A tower of PC V0 in a surge socket holds three spring contacts and is open at its end. Design the cap that closes it and carries the contacts.

Datum: centre of the tower's end plane, depths away from the tower.

- Tower: 10.8 (x) x 24 mm with 2 mm corners at its root, tapering to about 10.5 x 23.7 mm at the end. A 0.3 mm weld ridge runs round the end.
- Contacts stand on the cap at the datum plane. Their tails, 4.6 (x) x 0.61 mm, pass through it at x 1.43 and y -5.95, 1.55 and 9.05 mm.
- Wires are soldered into the tails from 7.6 mm deep. Keep 5 mm away from that.
- A neighbouring wall stands at x 7.8 mm.

Blades going in push the three contacts against the cap with up to 50 N together. The plastic must be V-0 and pass 125 °C ball pressure. We need 20,000 a year.

The cap is welded to a PC tower, so it is moulded in the same PC V0, which also meets the ball pressure demand.

A flat floor 1.6 mm thick carries the contacts and takes their push into the weld around the tower's end. It stays 6 mm from the solder joints.

A rim 1.2 mm thick and 1.2 mm high surrounds the tower. Its inside is 10.8 x 24 mm, so the tapered end enters with about 0.15 mm a side, and the rim locates the cap while the ridge melts. Outside, the cap measures 13.2 x 26.4 mm and clears the neighbouring wall by 1.2 mm.

Three slots of 4.9 x 1 mm let the tails through. They leave 0.15 mm at each edge of a tail and about 0.2 mm at each face, so the contacts drop in by hand but stay upright.

CAD program (OpenSCAD, mm):

```openscad
// Dock cap. Z = 0 is the brief's datum plane and z points towards the tower, whose centre is at x -15.33.

$fn = 96;

THIN = 1.6;
// contact for blades 4 x 2: thickness, inside bend radius, width
C13_LEAF_T = 0.61;
C13_LEAF_R = 1.25;
C13_LEAF_W = 4.6;
ROOT_R = 1;
SET_OFF = 0.6;
DOCK_PINS = [for (y = [-7.5, 0, 7.5]) [-14.5, y]];
TOWER = [10.8, 24];
CAP_RIM = 1.2;
TOWER_X = DOCK_PINS[0].x + SET_OFF - (ROOT_R + C13_LEAF_R + C13_LEAF_T) / 2;
TAIL_Y = C13_LEAF_R + C13_LEAF_T / 2;
eps = 0.01;

function grown(size, by) = [size.x + 2 * by, size.y + 2 * by];

// Where the contacts stand that take these pins.
function stands(pins) = [for (p = pins) [p.x + SET_OFF, p.y]];

module rounded_rect(size, r) {
    offset(r = r)
        square(grown(size, -r), center = true);
}

module tail_slots(pins) {
    for (p = stands(pins))
        translate([p.x, p.y + TAIL_Y, -THIN - eps])
            linear_extrude(THIN + 2 * eps)
                square([C13_LEAF_W + 0.3, 1], center = true);
}

module cavity() {
    translate([TOWER_X, 0, 0])
        linear_extrude(CAP_RIM + eps)
            rounded_rect(TOWER, 2);
}

module cap() {
    difference() {
        translate([TOWER_X, 0, -THIN])
            linear_extrude(THIN + CAP_RIM)
                rounded_rect(grown(TOWER, CAP_RIM), 2 + CAP_RIM);
        cavity();
        tail_slots(DOCK_PINS);
    }
}

cap();
```
